Two gas taps need a rigid mount behind a hob's front panel. The panel must not carry them, because it comes off for service. Distances are from the middle of the deck's front edge, top face.

The taps' mounting faces are centred 60.3 mm each side, 62.3 mm ahead and 176.4 mm down. Their 8 mm spindles point forward and 30 degrees up. Each tap has two M4 threads, 17.5 mm up and down the slope from its axis, and needs 20 mm of room sideways. Its gas tubes leave up and down the slope, 18 mm behind the face. The panel's skin is 7.6 mm in front of the mounting faces, measured along the spindles.

You fix to the housing's two uprights, whose front faces lie at 0, with M4 nuts 130 mm each side, 120 and 170 mm down. One knob may be pushed with 150 N. Outdoor air; 2,000 a year.

The taps sit over 60 mm ahead of the uprights and lean, so the bracket is a sloping plate on two side arms, with feet turned outwards on to the uprights. It is 2.66 mm 304, laser cut and folded in one piece: first the feet, then the arms.

The plate is 200 mm wide and 60 mm high. The arms stand outside both taps, which leaves the space behind the plate open for the gas tubes.

With 150 N on one tap, 38 mm from its arm, the plate sees 4,640 N·mm. Through the tap's three holes 39 mm of plate is left, or 46 mm³, so the stress is 101 MPa, about half of yield.

Spindle holes are 12 mm and tap screw holes 4.5 mm. The screw heads stay 1.9 mm behind the panel. The feet have 5.5 mm holes, which take up the scatter of the folds.

The part in CadQuery (millimetres):

```python
"""Valve bracket."""

from math import cos, radians, sin
import cadquery as cq

HEAVY = 2.66
SCREW_X = 130  # line of the screws in the uprights
VALVE_SCREWS = (-120, -170)
M4_CLEAR = 4.5
M4_WIDE = 5.5  # holes that take up the scatter of bends and welds
LEAN = 30
KNOB_PITCH = 120.6
KNOB_Y = -70
KNOB_Z = -172
EAR = 11
BRACKET_W, BRACKET_H, BRACKET_BACK, FOOT_X = 200, 60, 6.2, 140
TAP_HOLES = 35
SPINDLE = 8
FACE = cq.Plane((0, KNOB_Y, KNOB_Z), (1, 0, 0), (0, -cos(radians(LEAN)), sin(radians(LEAN))))  # the knobs' face

x, back = BRACKET_W / 2, -BRACKET_BACK - 3 * HEAVY
top, bottom = [FACE.toWorldCoords((0, s * BRACKET_H / 2, back)) for s in (1, -1)]
high, low = VALVE_SCREWS[0] + EAR, VALVE_SCREWS[1] - EAR

# The plate with its two flanges, in the frame of the knobs' face
inside = (
    cq.Workplane("XY")
    .box(BRACKET_W - 2 * HEAVY, BRACKET_H, 3 * HEAVY, centered=(True, True, False))
    .edges("|Y and >Z")
    .fillet(HEAVY)
    .translate((0, 0, back - HEAVY))
)
plate = (
    cq.Workplane("XY")
    .box(BRACKET_W, BRACKET_H, 3 * HEAVY, centered=(True, True, False))
    .edges("|Y and >Z")
    .fillet(2 * HEAVY)
    .translate((0, 0, back))
    .cut(inside)
)
taps = (
    cq.Workplane("XY", origin=(0, 0, back))
    .rarray(KNOB_PITCH, 1, 2, 1)
    .circle(SPINDLE / 2 + 2)
    .rarray(KNOB_PITCH, TAP_HOLES, 2, 2)
    .circle(M4_CLEAR / 2)
    .extrude(4 * HEAVY)
)
plate = cq.Workplane(obj=plate.cut(taps).val().moved(FACE.location))

# An arm with its foot on the upright
foot = (
    cq.Workplane("XY", origin=(0, 0, low))
    .moveTo(x - HEAVY, -2 * HEAVY)
    .threePointArc(
        (x + HEAVY - 2 * HEAVY * cos(radians(45)), -2 * HEAVY + 2 * HEAVY * sin(radians(45))),
        (x + HEAVY, 0),
    )
    .lineTo(FOOT_X, 0)
    .lineTo(FOOT_X, -HEAVY)
    .lineTo(x + HEAVY, -HEAVY)
    .threePointArc(
        (x + HEAVY - HEAVY * cos(radians(45)), -2 * HEAVY + HEAVY * sin(radians(45))),
        (x, -2 * HEAVY),
    )
    .close()
    .extrude(high - low)
)
screws = (
    cq.Workplane("XZ", origin=(0, HEAVY, 0))
    .pushPoints([(SCREW_X, z) for z in VALVE_SCREWS])
    .circle(M4_WIDE / 2)
    .extrude(3 * HEAVY)
)
arm = (
    cq.Workplane("YZ", origin=(x - HEAVY, 0, 0))
    .polyline([(bottom.y, bottom.z), (-2 * HEAVY, low), (-2 * HEAVY, high), (top.y, top.z)])
    .close()
    .extrude(HEAVY)
    .union(foot)
    .cut(screws)
)

result = plate.union(arm).union(arm.mirror("YZ"))
```
